In a servo's third reduction, this wheel takes 0.25 N m at stall from a 12-tooth steel pinion of module 0.3 and shift +0.35, whose axis is 9.1 mm away, and must turn four times slower. Taking its lower face as z 0, the driving teeth run from z -0.5 to 2.3; it hands the torque on to a 10-tooth steel pinion of module 0.5 and shift +0.4 on its own axis, whose teeth are thinned by 0.03 and turned down to 5.73 mm where they enter from below and end at z 2.3, under a fixed thrust face at z 2.4. The output shaft, 6.6 across, passes 11.0 from the axis, and 50,000 wheels are needed a year.

Four times slower than 12 teeth means 48, at module 0.3. That makes a disc 14.97 mm across, which passes the output shaft by 0.2; there is no room for coarser teeth.

The stall torque puts 250 / 7.2 = 35 N on the teeth. At 2.2 thick the root stress is 35 / (2.2 × 0.3 × 0.3) = 177 MPa, which hard-drawn brass bears. The teeth are thinned by only 0.01; the pinion gives up most of the backlash.

The 5.0 bore has ten broached keyways out to 5.7, so the pinion's stubs press in by 0.03 and drive by shape. Each flank sees about 9 N on 0.35 × 2.2 mm, some 12 MPa. The disc ends 0.1 short of the pinion, so hard steel takes the thrust.

It is turned and reamed in one holding, then broached and hobbed on its bore, which keeps the teeth true to the axis.

CAD program (CadQuery, mm):

```python
"""Wheel C."""

import math
import cadquery as cq

EDGE = 0.15
WHEEL_C = (0.3, 48, 0, 0.01)
PINION_C, OUTPUT_WHEEL = (0.5, 10, 0.4, 0.03), (0.5, 33, 0.14, 0.01)
PRESSURE_ANGLE, ADDENDUM, DEDENDUM = 20, 0.95, 1.25  # degrees; modules
GAP = 0.05
C_HUB = (5.0, 5.7)
WHEEL_C_T = 2.2


def polar(radius, degrees):
    return radius * math.cos(math.radians(degrees)), radius * math.sin(math.radians(degrees))


def tip_diameter(gear):
    module, teeth, shift, _ = gear
    return module * (teeth + 2 * (ADDENDUM + shift))


def half_tooth(gear, r):
    """Half the angle that a tooth takes up at that radius."""
    module, teeth, shift, thinning = gear
    alpha, pitch_r = math.radians(PRESSURE_ANGLE), module * teeth / 2
    thickness = module * (math.pi / 2 + 2 * shift * math.tan(alpha)) - thinning
    roll = math.acos(min(pitch_r * math.cos(alpha) / r, 1))
    return math.degrees(thickness / (2 * pitch_r) + math.tan(alpha) - alpha - math.tan(roll) + roll)


def toothed(gear):
    """An involute gear's outline with round roots, and a tooth on +x."""
    module, teeth, shift, _ = gear
    pitch_r, tip_r, step = module * teeth / 2, tip_diameter(gear) / 2, 360 / teeth
    foot_r, root_r = pitch_r + module * (shift - 1), pitch_r + module * (shift - DEDENDUM)
    radii = [foot_r + (tip_r - foot_r) * share for share in (0, 0.15, 0.4, 0.7, 1)]
    foot, outline = half_tooth(gear, foot_r), cq.Workplane("XY")
    for k in range(teeth):
        middle = k * step
        rising, falling = ([polar(r, middle + side * half_tooth(gear, r)) for r in radii] for side in (-1, 1))
        outline = (
            outline.spline(rising)
            .threePointArc(polar(tip_r, middle), falling[-1])
            .spline(falling[::-1])
            .threePointArc(polar(root_r, middle + step / 2), polar(foot_r, middle + step - foot))
        )
    return outline.close()


def pinion_turn(pinion, wheel):
    """The turn that puts a pinion in mesh with a wheel of that kind which lies on its +x side."""
    return 0 if wheel[1] % 2 else 180 / pinion[1]


C_TURN = pinion_turn(PINION_C, OUTPUT_WHEEL)


def keyways(pinion, hub, turn):
    """The corners of the broach that cuts a keyway for each stub tooth into a wheel's bore."""
    inner_r, outer_r = hub[0] / 2 - GAP, hub[1] / 2
    tooth = [(inner_r, -1), ((inner_r + outer_r) / 2, -1), (outer_r, -1), (outer_r, 0), (outer_r, 1), ((inner_r + outer_r) / 2, 1), (inner_r, 1)]
    return [polar(r, turn + 360 * k / pinion[1] + side * half_tooth(pinion, r)) for k in range(pinion[1]) for r, side in tooth]


C_KEYWAYS = keyways(PINION_C, C_HUB, C_TURN)

broach = cq.Workplane("XY").polyline(C_KEYWAYS).close().extrude(WHEEL_C_T)

# A plain wheel from z = 0 to its thickness; its pinion enters at z = 0.
result = (
    toothed(WHEEL_C)
    .extrude(WHEEL_C_T)
    .faces("<Z")
    .workplane(origin=(0, 0, 0))
    .hole(C_HUB[0])
    .edges(cq.selectors.NearestToPointSelector((0, 0, 0)))
    .chamfer(EDGE)
    .cut(broach)
)
```
